Last gear of a small reducer. It is also one half of a slip clutch: it drives the shaft by friction and slips when someone forces the shaft. Datum: shaft axis, z = 0 where the shaft's cone reaches 5 mm.

Below that the shaft narrows at a 35 degree half angle to 3.5 mm, then stays plain. A disc spring 7.6 mm across pushes up with about 145 N. Its upper face is at z = -3.0 near the shaft and rises to -2.9 at a 7.5 mm diameter. It turns with the shaft, so its contact with the gear slips too.

The driving pinion has 10 teeth of module 0.28, shifted out by 0.2 module, at 5.74 mm, from z = -3.9 to 0. It is glass-filled PBT. Ratio 31:10, pressure angle 25 degrees. A bearing flange is at z = 0.3. Slip torque is up to 97 mN m. Greased; 900,000 a year.

When the clutch slips at 97 mN m, the teeth carry 97 / 4.34 = 22 N. Glass-filled nylon takes that better than plain nylon and is still moulded in one shot. The 31 teeth run from z = -2.8 to 0, a 2.8 mm face. They are shifted in by 0.2 module to suit the pinion and thinned by 0.06 mm for backlash.

The 3.6 mm bore opens into the matching 35 degree cone, which centres the gear and drives the shaft. Underneath, a ring 0.5 mm wide and 7.5 across is sloped like the loaded spring. The spring then lies flat on it, and its cut edge, at 7.6 mm, stands clear instead of scraping.

The gate would leave a stub where the spring passes about 0.15 mm away, so it sits in a pocket 0.4 mm deep between bore and ring. A hub 7.2 mm across rises to z = 0.15 and meets the flange before the teeth can.

The part in CadQuery (millimetres):

```python
"""Output gear. Here z = 0 is the underside of the teeth, 2.8 mm below the brief's datum; the clip is the disc spring."""

from math import acos, cos, degrees, pi, radians, sin, tan
import cadquery as cq

CAN_H = 19
CAN_T = 0.6
COVER_T = 0.8
COVER_Z = CAN_H - COVER_T
PLATE_T = 0.5
BOBBIN_H = 4.3
FLOOR_PLATE_Z = CAN_T
LOWER_BOBBIN_Z = FLOOR_PLATE_Z + PLATE_T
MIDDLE_Z = LOWER_BOBBIN_Z + BOBBIN_H + PLATE_T
UPPER_BOBBIN_Z = MIDDLE_Z + PLATE_T
GEAR_PLATE_Z = UPPER_BOBBIN_Z + BOBBIN_H + PLATE_T
GEAR_PLATE_T = 0.6
COLLAR_H = 0.3
GEAR_Z = GEAR_PLATE_Z + GEAR_PLATE_T + COLLAR_H
STAGES = [(0.25, 9, 32), (0.32, 11, 22), (0.33, 9, 26), (0.28, 10, 31)]
PRESSURE_ANGLE, SHIFT, BACKLASH = 25, 0.2, 0.06  # pinions are shifted out and wheels in, to equal strength
ADDENDUM, DEDENDUM, ROOT_ROUND = 1, 1.25, 0.45  # in modules; each gap ends in one round that blends into both flanks
GEAR_GAP, END_PLAY = 0.3, 0.15  # the hub meets the bearing flange before the teeth can
THIRD_WHEEL_H = 1.6
SHAFT_D = 5
BUSH_FLANGE_T = 0.3
GATE_POCKET = (1, 0.8, 0.4)
BUSH_Z = COVER_Z - BUSH_FLANGE_T
TEETH_TOP = BUSH_Z - GEAR_GAP  # of the last stage
CONE_ANGLE, SEAT_D, SEAT_PLAY = 35, 3.5, 0.1  # the cone's half angle, and the plain seat under it
CLIP_D, CLIP_BORE, CLIP_T, CLIP_DISH = 7.6, 2.9, 0.3, 0.33  # hardened and tempered after dishing
CLIP_PRELOAD = 0.23  # at its rim, once it is staked against the seat's shoulder
HEAD_T = 0.3
LAND_D, LAND_W, LAND_H = 7.5, 0.5, 0.1  # the clip lies flat on this ring of the gear, and its cut edge stands clear
GEAR_GATE_R = (SEAT_D / 2 + LAND_D / 2 - LAND_W) / 2  # the gear's gate lies in a pocket, which keeps its stub off the clip
CLIP_Z = GEAR_Z + THIRD_WHEEL_H + GEAR_GAP + HEAD_T
OUTPUT_GEAR_Z = CLIP_Z + CLIP_T + CLIP_DISH - CLIP_PRELOAD + LAND_H
OUTPUT_TEETH_H, OUTPUT_GEAR_H, OUTPUT_HUB_D = TEETH_TOP - OUTPUT_GEAR_Z, BUSH_Z - END_PLAY - OUTPUT_GEAR_Z, 7.2


def polar(r, angle):
    return r * cos(radians(angle)), r * sin(radians(angle))


def teeth_outline(module, teeth, shift, thinning):
    """Involute spur teeth with round roots, the first on +x; the flanks run radially under the base circle."""
    alpha = radians(PRESSURE_ANGLE)
    pitch_r = module * teeth / 2
    base_r, tip_r, root_r = pitch_r * cos(alpha), pitch_r + module * (ADDENDUM + shift), pitch_r - module * (DEDENDUM - shift)
    thickness = module * (pi / 2 + 2 * shift * tan(alpha)) - thinning
    foot_r = root_r + module * ROOT_ROUND
    start_r = max(base_r, foot_r)

    def roll(r):
        return acos(min(base_r / r, 1))

    def half_tooth(r):
        return degrees(thickness / (2 * pitch_r) + tan(alpha) - alpha - tan(roll(r)) + roll(r))

    radii = [start_r + (tip_r - start_r) * (k / 4) ** 1.5 for k in range(5)]
    foot, tip, lean = half_tooth(foot_r), half_tooth(tip_r), half_tooth(foot_r) - degrees(roll(foot_r))
    outline = cq.Workplane("XY").moveTo(*polar(foot_r, -foot))
    for k in range(teeth):
        middle, gap, following = (360 * (k + part) / teeth for part in (0, 0.5, 1))
        if foot_r < base_r:
            outline = outline.lineTo(*polar(base_r, middle - foot))
        outline = (
            outline
            .spline([polar(r, middle - half_tooth(r)) for r in radii[1:]], includeCurrent=True)
            .lineTo(*polar(tip_r, middle + tip))
            .spline([polar(r, middle + half_tooth(r)) for r in radii[-2::-1]], includeCurrent=True)
        )
        if foot_r < base_r:
            outline = outline.lineTo(*polar(foot_r, middle + foot))
        outline = outline.spline(
            [polar(root_r, gap), polar(foot_r, following - foot)],
            tangents=[polar(-1, middle + lean), polar(1, gap + 90), polar(1, following - lean)],
            includeCurrent=True,
        )
    return outline.close()


def wheel_outline(stage):
    module, _, teeth = STAGES[stage]
    return teeth_outline(module, teeth, -SHIFT, BACKLASH)


CONE_SLOPE = tan(radians(CONE_ANGLE))
CLIP_SLOPE = (CLIP_DISH - CLIP_PRELOAD) / ((CLIP_D - CLIP_BORE) / 2)  # as fitted

bore, mouth = (SEAT_D + SEAT_PLAY) / 2, SHAFT_D / 2 + (OUTPUT_GEAR_H - OUTPUT_TEETH_H) * CONE_SLOPE
outer, inner = LAND_D / 2, LAND_D / 2 - LAND_W
pocket, floor, depth = GATE_POCKET

land = (
    cq.Workplane("XZ")
    .polyline([(inner, -LAND_H - LAND_W * CLIP_SLOPE), (outer, -LAND_H), (outer, 0), (inner, 0)])
    .close()
    .revolve(360, (0, 0), (0, 1))
)
bore_and_cone = (
    cq.Workplane("XZ")
    .polyline([
        (0, 0),
        (bore, 0),
        (bore, OUTPUT_GEAR_H - (mouth - bore) / CONE_SLOPE),
        (mouth, OUTPUT_GEAR_H),
        (0, OUTPUT_GEAR_H),
    ])
    .close()
    .revolve(360, (0, 0), (0, 1))
)
gate_pocket = cq.Solid.makeCone(pocket / 2, floor / 2, depth, pnt=cq.Vector(GEAR_GATE_R, 0, 0))

result = (
    wheel_outline(3)
    .extrude(OUTPUT_TEETH_H)
    .union(cq.Workplane("XY").circle(OUTPUT_HUB_D / 2).extrude(OUTPUT_GEAR_H))
    .union(land)
    .cut(bore_and_cone)
    .cut(cq.Workplane(obj=gate_pocket))
)
```
